Background: the strain-wave gear in an exoskeleton's hip is open on the wearer's side. This part closes it, turns with the leg and carries the magnet that a fixed encoder reads.

Requirements, with z = 0 at the gear's inner face and z positive into the gear:
- The gear is 110 mm across, with a 61 mm bore and eight 4.5 mm through holes on a 51 mm radius. M4 screws run through them into a threaded flange beyond.
- The magnet is 6 mm across and 2.5 mm long, on the axis, with its face at z = 0.
- The encoder is 16 mm across, with its face at z = −1.7. The fixed wall round it is at z = −4.1.
- Inside the gear, a turning screw head reaches to z = 8.4.
- It must keep grease in. The leg's torque passes on the gear's other side, by friction between gear and flange. The same M4 screws clamp these two together, so the part must bear their pull.
- 120 a year.

There are only 4.1 mm between the gear and the fixed wall, and the encoder stands in that gap. So this is a thin disc with a dished face. It is round throughout, so I turn it from a 6061 slug; aluminium also bears the screws' pull without creeping, and leaves the magnet's field alone.

The rim is 3 mm thick, which keeps 1.1 mm from the wall and takes the countersunk M4 heads. The heads are 8.96 mm wide on a 51 mm radius, so they just break the 110 mm edge. A 60.96 mm spigot centres the lid in the gear's bore. The spigot alone wouldn't keep grease in, since it has 0.04 mm of play. So when the lid is fitted, both faces are wiped free of grease, and a thin film of anaerobic flange sealant goes on the gear's, all the way round just inside the screws. It fills only what the metal faces leave between them, so the screws keep their pull, which a soft gasket would let slacken.

In the middle, a 26 mm dish goes down to z = 0, which leaves 5 mm round the encoder. The magnet is glued into a 6.1 mm pocket, level with the dish. Behind it a 32 mm boss reaches 4 mm into the gear, so 1.5 mm of metal still closes the pocket, and 4.4 mm stay free to the screw head.

The model, in FreeCAD:

```python
"""Hip gear lid. The gear's inner face, z = 0 in the brief, lies at Z = 195.6 here; Z runs into the gear.

Fitted with a film of anaerobic flange sealant on the gear's face, all the way round just inside the screws.
"""

import math
import FreeCAD as App
import Part
from FreeCAD import Vector

LEAD_IN = 0.4
CLEAR = {3: 3.4, 4: 4.5, 5: 5.5, 6: 6.6}
SUNK_HEAD = {3: 6.72, 4: 8.96, 5: 11.2, 6: 13.44}  # ISO 10642
MAGNET_D, MAGNET_HIGH = 6, 2.5


def polar(radius, angle):
    return radius * math.cos(math.radians(angle)), radius * math.sin(math.radians(angle))


def circle_of(count, radius, first=0):
    return [polar(radius, first + 360 * k / count) for k in range(count)]


HIP_GEAR_Z = (195.6, 218)
HIP_GEAR_D = 110
HIP_CUP_D = 62
HIP_OUT_SCREWS = circle_of(8, 51, 22.5)
GEAR_LID_Z = 192.6
GEAR_LID_DISH = 195.6
GEAR_LID_WEB = (44, 194)


def spin(profile):
    """Revolves a profile of (radius, level) about the Z axis."""
    points = [Vector(r, 0, z) for r, z in profile]
    face = Part.Face(Part.makePolygon(points + points[:1]))
    return face.revolve(Vector(0, 0, 0), Vector(0, 0, 1), 360)


def countersinks(points, d, face, end):
    """Clearance holes for ISO 10642 screws, from the face that takes the head."""
    way, head, shank = math.copysign(1, end - face), SUNK_HEAD[d] / 2, CLEAR[d] / 2
    hole = spin([(0, face - way), (head, face - way), (head, face), (shank, face + way * (head - shank)), (shank, end), (0, end)])
    return [hole.translated(Vector(x, y, 0)) for x, y in points]


def gear_lid_profiles():
    face, spigot = HIP_GEAR_Z[0], HIP_CUP_D / 2 - 0.52
    return ([(HIP_GEAR_D / 2, GEAR_LID_Z), (HIP_GEAR_D / 2, face), (spigot, face), (spigot, face + 1), (spigot - LEAD_IN, face + 1 + LEAD_IN), (16, face + 1 + LEAD_IN), (16, GEAR_LID_DISH + 4)],
            [(GEAR_LID_WEB[0], GEAR_LID_Z), GEAR_LID_WEB, (13, GEAR_LID_WEB[1]), (13, GEAR_LID_DISH), (MAGNET_D / 2 + 0.05, GEAR_LID_DISH), (MAGNET_D / 2 + 0.05, GEAR_LID_DISH + MAGNET_HIGH)])


outside, bore = gear_lid_profiles()
lid = spin(outside + [(0, outside[-1][1]), (0, bore[-1][1])] + bore[::-1])
lid = lid.cut(countersinks(HIP_OUT_SCREWS, 4, GEAR_LID_Z, HIP_GEAR_Z[0]))

result = lid.removeSplitter()
Part.show(result)
```
